The part grips the sliding tube of a telescopic upright when the user twists a sleeve. Datum: the flat top of the steel body it stands on, which has a 15.5 mm bore and is flat out to 18.6 mm.

Through it runs a 15 mm tube with 0.06 mm of powder coat on the surface. Round it is the sleeve, with a bore of 18.6 mm. Fully tightened, the sleeve's inner cone narrows from 18.3 mm at 11 mm up to 15.7 mm at 18 mm up, 10.6° to the axis. It pushes down with about 375 N.

Tightened, the tube must not slide under 62 N; loosened by one turn, or 1 mm, it must run free without scratching. 30,000 a year.

It has to close under the cone and spring open again thousands of times, against paint. Acetal does both, and moulds in one shot.

The bore is 15.14 mm at the top, just over the coated tube at 15.12 mm, so very little of the sleeve's travel is lost before it grips. Draft widens it to 15.42 mm at the foot. One slit runs the full length, 2 mm wide at the foot and, with its draft, 1.44 mm at the top. Closing it fully there would shrink the bore by 1.44 / π, about 0.46 mm, which is ample for variation in tube and coat.

The body is 18.4 mm across and 16 mm long with a wall of about 1.5 mm, thin enough to bend round the tube. Its top 4 mm taper to 16.6 mm at the sleeve's own angle, so the two cones meet on a face and not on an edge.

With friction of 0.2, 375 N on the cone becomes roughly 185 N of grip. That is an estimate, to be tested on coated tube.

CAD program (CadQuery, mm):

```python
"""Collet. Drawn as moulded."""

import cadquery as cq

CORE_DRAFT = 1
INNER_D = 15
COAT = 0.07  # room that the collet leaves for the inner tube's powder coat
COLLET_D = 18.4
COLLET_TIP_D = 16.6
COLLET_L = 16
COLLET_CONE = 4
COLLET_SLIT = 2


def collet_slit():
    return (
        cq.Workplane("XY", origin=(COLLET_D / 2 - 1, 0, 0))
        .rect(6, COLLET_SLIT)
        .extrude(COLLET_L, taper=CORE_DRAFT)
    )


r, bore = COLLET_D / 2, INNER_D / 2 + COAT
collet = (
    cq.Workplane("XZ")
    .polyline([
        (bore + 0.14, 0),
        (r, 0),
        (r - 0.15, COLLET_L - COLLET_CONE),
        (COLLET_TIP_D / 2, COLLET_L),
        (bore, COLLET_L),
        (bore, COLLET_L - 2.5),
    ])
    .close()
    .revolve(360, (0, 0, 0), (0, 1, 0))
    .cut(collet_slit())
)

result = collet
```
